- Presses solder wire against a thin scoring blade and must keep it centred under the blade's edge.
- Datum: the roller's own axis, and its gear-side end at 0.
- A brass gear with a bore of 10.00, 4 wide and 20 across its tips, sits at that end and turns the roller with up to 0.45 N m.
- The wire's centre plane is at 9.25. Wire of 1.0 must run 9.0 from the axis; sizes go from 0.8 to 1.6.
- The blade's axis is 18 away for wire of 1.0, closing to 17.9 for 0.8 and opening to 18.45 for 1.6. Discs 16.4 across hold the blade on both sides; the first one's gear-side face is at 4.
- The roller turns on a fixed 3 mm pin with two ball bearings, 3 x 7 x 3. The pin's arm has its face at -0.5, and a 4.2 mm boss on it supports the first inner ring at 4.5; the pin's head begins at 14.5.
- Force on the wire: about 30 N.
- 400 a year.

Wire on a plain rim would slip sideways off the blade, so the rim has a 90 degree V, 1 deep, at 9.25. Its root lies 8.3 from the axis. A 1.0 wire settles 0.5 × √2 = 0.7 above that, at the 9.0 asked for. The rim is 18.6 across, which leaves 0.5 to the blade's discs, and 0.4 at the closest setting.

The gear is pressed on a land of 10.04. That squeezes a wall of only 1.5 mm, so a bearing under it would lose its play. I set the bearings at 4.5 to 7.5 and 11.5 to 14.5: both are clear of the press fit, and the wire's force falls between them. Their seats are 6.99, a light press, with a 5.5 bore between.

The gear's shoulder is at 3.8. At 4 it would put the gear's face in the plane of the first disc's face, and the tooth tips overlap that disc by 10 + 8.2 - 18 = 0.2, or 0.3 at the closest setting, so the two would rub. At 3.8 there is a gap of 0.2 between them; the gear stands 0.2 out of the roller's end and still clears the arm by 0.3.

The roller is turned from 303 stainless, which flux attacks little. Rim, groove, gear land and one bearing seat come from one chucking, so the V runs true to the gear.

CAD program (build123d, mm):

```python
"""Pressure roller."""

from build123d import *

RING_PRESS = 0.01
CASE_X = (-383, -313)
GEAR_T = 4
GEAR_BORE = 10
GEAR_X = CASE_X[0] - 5
DISC_T = 5
BLADE_T = 0.5
WIRE_X = GEAR_X - GEAR_T - DISC_T - BLADE_T / 2
ROLLER_D, ROLLER_L, ROLLER_GROOVE, GEAR_PRESS = 18.6, 14.5, 1, 0.04
ROLLER_BEARING = (3, 7, 3)  # 683, both clear of the gear's press fit
GEAR_SHOULDER = GEAR_T - 0.2  # keeps the gear's teeth off the blade's first disc
ROLLER_SEAT, ROLLER_BEARING_W = ROLLER_BEARING[1] - RING_PRESS, (GEAR_T + 0.5, ROLLER_L - ROLLER_BEARING[2])


def profile(*points):
    """The half section (radius, z) of a round piece."""
    with BuildSketch(Plane.XZ) as section:
        Polygon(*points, align=None)
    return section.sketch


land, r, bore, vee, wire = (GEAR_BORE + GEAR_PRESS) / 2, ROLLER_D / 2, ROLLER_SEAT / 2, ROLLER_GROOVE, GEAR_X - WIRE_X
lower, upper = ROLLER_BEARING_W[0] + ROLLER_BEARING[2], ROLLER_BEARING_W[1]
with BuildPart() as roller:
    revolve(profile((bore, 0), (land - 0.3, 0), (land, 0.3), (land, GEAR_SHOULDER), (6.5, GEAR_SHOULDER), (6.5, GEAR_T + 1), (r, GEAR_T + 1), (r, wire - vee), (r - vee, wire),
                    (r, wire + vee), (r, ROLLER_L - 0.5), (r - 0.5, ROLLER_L), (bore, ROLLER_L), (bore, upper), (2.75, upper), (2.75, lower), (bore, lower)), Axis.Z)

result = roller.part
```
